A nest holds one microplate at a known place on the deck of a pipetting robot. We need 900 a year.

Take the plate's centre and the deck's top face as datum. The plate's underside must stand 40 mm up. Its footprint is 127.76 x 85.48 mm, at most 128.26 x 85.98, and a gripper sets it down from above. The gripper's fingers come down beside the long edges at x ±25, to 11 mm above the plate's seat.

In the deck are M6 threads, 12 mm deep, at (50, 30) and (-50, -30), and two 4 mm dowels standing 12 mm proud at (50, -30) and (-50, 30). The next nests are 180 mm away in x and 104 mm in y.

A full plate weighs 0.5 kg. The deck is wiped with alcohol and lit by UV. Fifteen nests ride on each machine, so keep them light.

Light but exact suggests a hollow block: 132 x 92 x 40 mm of 6061-T6, milled from below to walls and a top 4 mm thick. The hollow saves about 0.8 kg of 1.3. Four solid corners remain for screws and dowels, and 8.5 mm inside radii suit a stout cutter.

Turned over, it is faced and cut down round six lugs, each 6 mm long and 3 mm high. They enclose 128.4 x 86.1 mm, so the largest footprint still has over 0.1 mm of play. A 1 mm lead-in guides a plate that comes down slightly off. The lugs on the long edges stand at x ±43, clear of the fingers, and end 8 mm below their tips.

The dowel holes are reamed to 4.03 mm and 13 mm deep. The M6 heads sit deep in the corners, on 10 mm of metal, so a 20 mm screw reaches 10 mm into the deck. Tumbling breaks the edges before anodising, which bears the wiping.

CAD program (build123d, mm):

```python
"""Plain nest."""

import math
from dataclasses import dataclass, replace
from build123d import *

UP = (0, 0, 1)
SIDES = (-1, 1)
LOW = (Align.CENTER, Align.CENTER, Align.MIN)
CLEAR = {2.5: 2.9, 3: 3.4, 4: 4.5, 5: 5.5, 6: 6.6}
COUNTERBORE = {2.5: 5.2, 3: 6.2, 4: 8.2, 5: 9.5, 6: 11}
LEAD_IN = 0.4
DOWEL_D = 4
DOWEL_L = 20
DOWEL_PLAY = 0.03
NEST_L, NEST_W, NEST_H, NEST_WALL = 132, 92, 40, 4
POCKET_L, POCKET_W = 128.4, 86.1  # takes the largest footprint, 128.26 x 85.98
LUG_L, LUG_H, LUG_X, LUG_LEAD = 6, 3, 43, 1
NEST_POST = (50, 30)
NEST_BOSS, NEST_CORNER = 10, 8.5


@dataclass(frozen=True)
class Screws:
    """Like screws. Each spot is the seat under a head and the way from tip to head; grip is what they pass before their thread."""

    d: float
    length: int
    grip: float
    spots: tuple
    head: str = "Cap"

    @property
    def places(self):
        return [Plane(at, z_dir=way).location for at, way in self.spots]

    def on(self, *frames):
        return replace(self, spots=tuple((point(f, at), heading(f, way)) for f in frames for at, way in self.spots))

    def both_sides(self):
        return replace(self, spots=self.spots + tuple(((-at[0], *at[1:]), (-way[0], *way[1:])) for at, way in self.spots))


def point(frame, at=(0, 0, 0)):
    return tuple(round(v, 4) for v in (frame * Pos(*at)).position)


def heading(frame, way):
    return tuple(round(b - a, 4) for a, b in zip(point(frame), point(frame, way)))


def screws(d, length, grip, way, seats, head="Cap"):
    return Screws(d, length, grip, tuple((seat, way) for seat in seats), head)


def dowels(sunk, way, seats):
    """Each spot is where a dowel leaves the piece that it is pressed into, and the way that it points."""
    return screws(DOWEL_D, DOWEL_L, sunk, way, seats, "Dowel")


NEST_SCREW = screws(6, 20, 10, UP, [(s * NEST_POST[0], s * NEST_POST[1], 10) for s in SIDES])
NEST_DOWEL = dowels(8, UP, [(s * NEST_POST[0], -s * NEST_POST[1], 0) for s in SIDES])


def block(xs, ys, zs, mode=Mode.ADD):
    with Locations((min(xs), min(ys), min(zs))):
        Box(abs(xs[1] - xs[0]), abs(ys[1] - ys[0]), abs(zs[1] - zs[0]), align=Align.MIN, mode=mode)


def about(middle, size):
    return (middle - size / 2, middle + size / 2)


def disc(d, z0, z1, places=((0, 0),), mode=Mode.ADD):
    with Locations(*places), Locations((0, 0, min(z0, z1))):
        Cylinder(d / 2, abs(z1 - z0), align=LOW, mode=mode)


def hole(d, z0, z1, places=((0, 0),)):
    disc(d, z0, z1, places, Mode.SUBTRACT)


def seat(d, mouth, floor, places=((0, 0),)):
    """A bore with a lead-in at its mouth."""
    hole(d, mouth, floor, places)
    with Locations(*places), Locations(Pos(0, 0, mouth) * Rot(0 if floor > mouth else 180, 0, 0)):
        Cone(d / 2 + LEAD_IN, d / 2, LEAD_IN, align=LOW, mode=Mode.SUBTRACT)


def clearance(joint, sunk=0):
    hole(CLEAR[joint.d], 0, -joint.grip - 1, joint.places)
    if sunk:
        hole(COUNTERBORE[joint.d], 0, sunk, joint.places)


def located(joint):
    """Reamed holes that slide over their free ends."""
    seat(DOWEL_D + DOWEL_PLAY, 0, joint.length - joint.grip + 1, joint.places)


def outline(points, plane, amount, mode=Mode.ADD, rounds=None):
    """A prism on a polygon; rounds gives a radius for corners by their number."""
    with BuildSketch(plane) as sketch:
        Polygon(*(points if area(points) > 0 else points[::-1]), align=None)
        for k, radius in (rounds or {}).items():
            fillet(sketch.vertices().sort_by_distance((*points[k], 0))[0], radius)
    extrude(sketch.sketch, amount, mode=mode)


def area(points):
    return sum(a[0] * b[1] - a[1] * b[0] for a, b in zip(points, [*points[1:], points[0]]))


def plan(z):
    """Sketch in x and y, rising from z."""
    return Plane.XY.offset(z)


def front_view(y):
    """Sketch in x and z, growing from y toward the front."""
    return Plane.XZ.offset(-y)


def side_view(x):
    """Sketch in y and z, growing from x to the right."""
    return Plane.YZ.offset(x)


def lug(plane, inner, outer, floor, high):
    """With a lead-in on the side toward the middle."""
    outline([(inner, floor), (outer, floor), (outer, floor + high), (inner + math.copysign(LUG_LEAD, inner), floor + high), (inner, floor + high - LUG_LEAD)], plane, LUG_L)


def lugs(length, width, floor, high):
    """Six lugs take the ANSI/SLAS 1 footprint."""
    for s in SIDES:
        lug(front_view(LUG_L / 2), s * POCKET_L / 2, s * length / 2, floor, high)
        for k in SIDES:
            lug(side_view(k * LUG_X - LUG_L / 2), s * POCKET_W / 2, s * width / 2, floor, high)


def nest(bottom, left=-NEST_L / 2, wall=NEST_WALL):
    """A hollow pedestal; wall is that at the rear and the left."""
    block((left, NEST_L / 2), about(0, NEST_W), (bottom, NEST_H))
    x, y, u, v = NEST_L / 2 - NEST_WALL, NEST_W / 2 - NEST_WALL, NEST_POST[0] - NEST_BOSS, NEST_POST[1] - NEST_BOSS
    hollow = [(x, -v), (x, v), (u, v), (u, NEST_W / 2 - wall), (-u, NEST_W / 2 - wall), (-u, v), (left + wall, v), (left + wall, -v), (-u, -v), (-u, -y), (u, -y), (u, -v)]
    outline(hollow, plan(bottom), NEST_H - NEST_WALL - bottom, Mode.SUBTRACT, dict.fromkeys(range(12), NEST_CORNER))


with BuildPart() as body:
    nest(0)
    lugs(NEST_L, NEST_W, NEST_H, LUG_H)
    clearance(NEST_SCREW, sunk=NEST_H)
    located(NEST_DOWEL)

result = body.part
```
